The circuit boards of a small rescue robot stand on an open deck between two plates. Close the deck's left side against stones and fingers, but let the fitters see the boards.

The plates are 64 mm apart. The lower one is 3 mm thick and the upper one 4 mm. Each has two slots of 20.3 × 3.3 mm, centred at x = -150 and x = 110 from the robot's middle, 6.5 mm in from the plate's edge. The front and rear guards' outer faces lie at x = 185 and x = -220, and your piece should cover their ends. Round posts stand 6.5 mm inside the slots' middle line.

The upper plate goes on last and comes off for service. The guard should then lift out without tools. There is no load but knocks. Two a year.

The slots can do all the holding, so the guard is one flat sheet with tabs and no screws. It is dropped into the lower plate, and the upper plate traps it.

Clear acrylic, 3 mm thick, shows the boards and has 0.3 mm of play in the slots. Laser cutting gives the whole outline in one pass and leaves clean edges.

The sheet is 405 mm long, flush with the outer faces of both end guards. It is 63.8 mm high, 0.2 mm less than the space, so the plates clamp on their posts and never on the brittle sheet. The tabs are 20 mm wide and reach 2.8 mm into each plate, so none stands out below the 3 mm one.

Acrylic can crack under a hard knock. A new guard is a few minutes of cutting, so I accept that.

The model, in build123d:

```python
"""Left guard."""

from build123d import *

DECK_X = (-225, 190)
BASE_T = 3
GUARD_T = 3
LOWER_POST_L = 64
GUARD_INSET = 6.5
GUARD_TAB = 20
SIDE_TABS = (-150, 110)


def outline(*corners):
    """A flat shape through corners (x, y) or (x, y, radius)."""
    area = sum(a[0] * b[1] - a[1] * b[0] for a, b in zip(corners, corners[1:] + corners[:1]))
    with BuildSketch() as sketch:
        Polygon(*[c[:2] for c in (corners if area > 0 else corners[::-1])], align=None)
        for x, y, radius in (c for c in corners if len(c) > 2):
            fillet(sketch.vertices().sort_by_distance((x, y))[0], radius)
    return sketch.sketch


def panel(x0, x1, y0, y1, radius=0):
    return outline(*[(x, y, radius)[:3 if radius else 2] for x, y in ((x0, y0), (x1, y0), (x1, y1), (x0, y1))])


END_GUARDS_X = (DECK_X[0] + GUARD_INSET, DECK_X[1] - GUARD_INSET)


def guard_plan(start, end, tabs):
    with BuildSketch() as plan:
        add(panel(start, end, 0, LOWER_POST_L - 0.2))
        with Locations(*[(x, LOWER_POST_L / 2) for x in tabs]):
            Rectangle(GUARD_TAB, LOWER_POST_L + 2 * BASE_T - 0.4)
    return plan.sketch


SIDE_GUARD_X = (END_GUARDS_X[0] - GUARD_T / 2, END_GUARDS_X[1] + GUARD_T / 2)

with BuildPart() as guard:
    extrude(guard_plan(*SIDE_GUARD_X, SIDE_TABS), GUARD_T)

result = guard.part
```
